The top of a cross trainer's mast has to carry the display console and a fixed handlebar. Your part continues the mast, a round steel tube of 60 x 2.3 mm, from its upper end, which is the datum.

A flat steel plate for the console is welded on top. Its underside faces down and forward at 45 degrees and crosses the mast's axis 39.4 mm above the datum, so the front is higher than the rear. On the front, two steel sleeves of 14 mm diameter are welded in, 10 and 54 mm above the datum. The handlebar is screwed to them. Between them, at 32 mm, its thin pulse leads enter through a rubber sleeve for an 8 mm hole, then run up into the console with the mast's own lead.

A 300 N pull at the end of a grip puts 80 N·m fore and aft on the sleeves. As each grip stands 122 mm to the side of the mast, the same pull also puts 37 N·m on them about the mast's axis. Indoor use, 20,000 a year.

Continuing the mast's own section, 60 x 2.3 mm, gives a plain butt joint below and an open path for the leads. The part is a short piece of S355 tube, sawn square at the bottom and at 45 degrees at the top.

The slanted cut leaves the front wall 69 mm high and the rear wall 9 mm. The front therefore has room for all three holes, and only that wall is drilled: 14 mm for each sleeve and 8 mm for the leads.

The upper sleeve's hole ends 8 mm below the slanted edge. The lower one comes within 3 mm of the butt joint, so the order and heat of those welds need care.

As a whole the tube is lightly loaded: 80 N·m over a section modulus of 5,790 mm³ is 14 MPa. The two sleeves, 44 mm apart, push and pull on the wall with 1.8 kN each, and the twist about the mast's axis bends each of them sideways with a further 18 N·m. That local bending is the reason for the stronger steel, and is to be tested with both loads at once, by a pull on one grip.

CAD program (FreeCAD, mm):

```python
"""Mast head. z = 0 is the swing arms' pivot axis, 153 mm below the datum (the mast's upper end); x runs rearward."""

import FreeCAD as App
import Part
from FreeCAD import Vector
from math import cos, radians, tan

SIDES = (-1, 1)

PIVOT_X = -758
PIVOT_Z = 824
TUBE_D = 60
MAST_WALL = 2.3
HEAD_BOTTOM = 153
HANDLEBAR_Z = 185
HANDLEBAR_SCREWS, COUPLER = 22, (14, 30)
CONSOLE_AT = (-786, 0, 1096)
CONSOLE_TILT = 45
FACE_H = 14
BACK_H = 20
CONSOLE_PLATE_T = 2.5

# Height at which the sloping top crosses the mast's axis
TILT = radians(CONSOLE_TILT)
MAST_TOP = (
    CONSOLE_AT[2] - PIVOT_Z
    + (CONSOLE_AT[0] - PIVOT_X) * tan(TILT)
    - (FACE_H + BACK_H + CONSOLE_PLATE_T) / cos(TILT)
)

HEAD_HOLES = [(HANDLEBAR_Z, 8), *((HANDLEBAR_Z + s * HANDLEBAR_SCREWS, COUPLER[0]) for s in SIDES)]

above = Part.makeBox(4 * TUBE_D, 4 * TUBE_D, 2 * TUBE_D, Vector(-2 * TUBE_D, -2 * TUBE_D, 0))
above.rotate(Vector(0, 0, 0), Vector(0, 1, 0), CONSOLE_TILT)
above.translate(Vector(0, 0, MAST_TOP))

bottom = Vector(0, 0, HEAD_BOTTOM)
result = (
    Part.makeCylinder(TUBE_D / 2, 2 * TUBE_D, bottom)
    .cut(Part.makeCylinder(TUBE_D / 2 - MAST_WALL, 2 * TUBE_D, bottom))
    .cut(above)
)
for z, d in HEAD_HOLES:
    result = result.cut(Part.makeCylinder(d / 2, TUBE_D, Vector(0, 0, z), Vector(-1, 0, 0)))

Part.show(result)
```
